Two lift arms of a model loader must move as one. A cross member joins them and also carries the ears of the bucket's tilt lever.

- Datum: the middle between the arms.
- Each arm has a steel collar, 36 mm in diameter, with its face 30.5 mm from the datum. The member is welded to both; a spigot on each collar is turned to suit it.
- Two 3 mm steel ears, centred 9.5 mm either side of the datum, are cut to fit round the member and welded on.
- The ears pull forward with up to 3,000 N together, in line with the member's axis.
- A 150 N load at one end of the bucket, 128 mm from the datum, twists the member with about 75 N m.
- Outdoors, painted after welding.
- 300 a year.

Bending and twist come together here, and a closed round section takes both with little weight. Standard 32 × 2 mm tube in S235, sawn square to 61 mm, fills the space between the collars and needs no further shaping.

In bending, each ear's 1,500 N acts 21 mm from the collar: 31.5 N m on a section modulus of 1,330 mm³, or 24 MPa. The 75 N m of twist adds about 28 MPa of shear. An open channel of the same weight would twist far more and let one arm lag behind the other.

The 32 mm outside leaves a 2 mm ledge on the 36 mm collars for the weld. The 28 mm bore takes their spigots, which hold the tube central while it is welded. The 2 mm wall also stands the welds of the ears without burning through.

CAD program (CadQuery, mm):

```python
"""Cross tube."""

import cadquery as cq

ARM_X = 33.5
CROSS_TUBE_D = 32

CROSS_TUBE_WALL = 2
COLLAR_T = 3


def make_cross_tube():
    return (
        cq.Workplane("YZ")
        .circle(CROSS_TUBE_D / 2)
        .circle(CROSS_TUBE_D / 2 - CROSS_TUBE_WALL)
        .extrude(ARM_X - COLLAR_T, both=True)
    )


result = make_cross_tube()
```
